A leaf chain 20 mm wide and 15 mm deep turns over this pulley at the top of a lift mast, with its middle at a radius of 46 mm. A 5 mm sensor lead turns over it beside the chain, at about the same radius. The pulley runs on two 6206 bearings (62 mm outside, 16 mm wide each) on a fixed shaft. From the inner face of the first bearing, the chain's middle is 17 mm outwards and the lead 43 mm; a fixed steel head stands 6.5 mm inwards. A guard arches over the pulley at a radius of 56.5 mm. The chain's two runs load it with 15.5 kN together, at about 12 turns a minute. 400 a year.

Chain, lead and bearings must run true to each other, so grooves and bore are turned in one chucking from C45 bar.

The chain groove is 22 mm wide with its floor at a radius of 38.5, so the chain's middle runs at 46. Between this floor and the bearing seat 7.5 mm of steel remains. The lead has its own round-bottomed groove, 8 mm wide. The rim is 106 mm in diameter, 3.5 mm inside the guard.

The seat is 61.97 mm, a light press on the 62 mm bearings, since the outer rings turn against the load. A 3 mm lip with a 55 mm bore stops them on the inside and stands 3.5 mm off the head. A circlip groove follows the second bearing; it lies beyond the chain groove, so the two don't thin the same wall. The pulley is 54 mm long to take in the lead.

CAD program (build123d, mm):

```python
"""Chain pulley. z runs outwards along its axis from the lip's inner face, which lies 3 mm inwards of the first bearing.

CHAIN_X, LEAD_X and PULLEY_IN are measured from the middle of the mast.
"""

from build123d import *

CHAIN_X, CHAIN_R, LEAD_X = 68, 46, 94
CHAIN_H = 15
PULLEY_D = 106
PULLEY_IN = 48
PULLEY_W = 54
PULLEY_LIP = 3
PULLEY_GROOVE_W = 22
LEAD_GROOVE = 8
BEARING_W = 16
BEARING_SEAT = 61.97
LIP_D = 55
BORE_GROOVE = (65, 2.15)

seat, chain = PULLEY_LIP + 2 * BEARING_W, CHAIN_X - PULLEY_IN
with BuildPart() as pulley:
    with BuildSketch(Plane.XZ):
        Polygon((LIP_D / 2, 0), (PULLEY_D / 2 - 1, 0), (PULLEY_D / 2, 1), (PULLEY_D / 2, PULLEY_W - 1), (PULLEY_D / 2 - 1, PULLEY_W),
                (BEARING_SEAT / 2 + 1, PULLEY_W),
                (BEARING_SEAT / 2, PULLEY_W - 1), (BEARING_SEAT / 2, PULLEY_LIP), (LIP_D / 2, PULLEY_LIP), align=None)
        with Locations((CHAIN_R - CHAIN_H / 2, chain)):
            Rectangle(PULLEY_D, PULLEY_GROOVE_W, align=(Align.MIN, Align.CENTER), mode=Mode.SUBTRACT)
        with Locations((CHAIN_R + 11, LEAD_X - PULLEY_IN)):  # groove for the fork's sensor lead
            SlotCenterToCenter(20, LEAD_GROOVE, mode=Mode.SUBTRACT)
        with Locations((0, seat)):
            Rectangle(BORE_GROOVE[0] / 2, BORE_GROOVE[1], align=(Align.MIN, Align.MIN), mode=Mode.SUBTRACT)
    revolve(axis=Axis.Z)

result = pulley.part
```
